The port thruster of a small inspection vehicle needs its propeller: at least 8 N of thrust at 0.3 m/s, from 0.25 N m at 730 rpm, turning anticlockwise seen from astern when driving ahead. It must also run astern. The shaft is 6 mm, with a 2 mm cross pin, 16 mm long, whose centre is the datum. Its M5 thread takes a washer and locknut seated 17 mm aft and ends 26 mm aft. Fixed bolt ends reach to 3.5 mm ahead of the pin, and a guard of 137 mm bore surrounds the blades. A jam can bring 0.8 N m. The water is fresh and silty; five a year.

Low speed and high thrust call for a large disc, so the blades fill the guard to 125 mm and leave about 6 mm at the tips. There are two broad left-handed blades, 57 mm at their widest, with pitch angles from 64° at the root to 17° at the tip. The sections are symmetrical, front to back and face to face, so they also work astern.

Five twisted shapes a year suit printing in nylon powder. If one tip jams at 0.8 N m, it carries 13 N, roughly 14 MPa in the 4.3 mm thick root.

The hub is 20 mm across and 31 mm long. A slot in its front face, 17 mm long, drives on the pin; being closed at both ends, it also keeps the pin from sliding out. The nut sits in a 12.5 mm recess, 12 mm deep, where weed or line is less likely to catch on it.

The model, in CadQuery:

```python
"""Port propeller. Left-handed, two broad blades, 125 across.

z = 0 is the hub's front face, 2 mm ahead of the pin's centre, and +z runs aft. PIN_X, NUT_X and PROP_X are places along the vehicle.
"""

from math import cos, radians, sin
import cadquery as cq

PIN_D = 2
PIN_X = 104
NUT_X = 121
PROP_X = 102
PROP_L = 31
PROP_HUB = 20
PROP_BORE = 6.3
PROP_CUP = 12.5
BLADE = ((6, 28, 64, 4.5, 15.5), (10.5, 33, 55, 4.3, 15.5), (15, 40, 47, 4.1, 15.5), (23, 51, 36, 3.8, 16), (31, 57, 30, 3.4, 16),
         (39, 56, 25, 3, 16.5), (47, 50, 22, 2.6, 17), (54, 39, 19, 2.3, 17.5), (59, 25, 18, 2, 18), (62, 11, 17, 1.6, 18))
BLADE_EDGE = 1


def blade_section(r, chord, angle, t, middle):
    along = (cos(radians(angle)), 0, sin(radians(angle)))
    x, land = chord / 2, BLADE_EDGE / 2
    return (
        cq.Workplane(cq.Plane(origin=(0, r, middle), xDir=along, normal=(0, 1, 0)))
        .moveTo(-x, -land)
        .threePointArc((0, -t / 2), (x, -land))
        .lineTo(x, land)
        .threePointArc((0, t / 2), (-x, land))
        .close()
        .val()
    )


blade = cq.Workplane(obj=cq.Solid.makeLoft([blade_section(*row) for row in BLADE]))

bore = cq.Workplane("XY").circle(PROP_BORE / 2).extrude(PROP_L)
cup = cq.Workplane("XY", origin=(0, 0, PROP_L)).circle(PROP_CUP / 2).extrude(-(PROP_X + PROP_L - NUT_X))
# the blind slot that keeps the drive pin in
slot = cq.Workplane("XY").rect(PROP_HUB - 3, PIN_D + 0.3).extrude(PIN_X + PIN_D / 2 - PROP_X)

result = (
    cq.Workplane("XY")
    .circle(PROP_HUB / 2)
    .extrude(PROP_L)
    .faces(">Z")
    .edges()
    .fillet(1.5)
    .union(blade)
    .union(blade.rotate((0, 0, 0), (0, 0, 1), 180))
    .cut(bore)
    .cut(cup)
    .cut(slot)
)
```
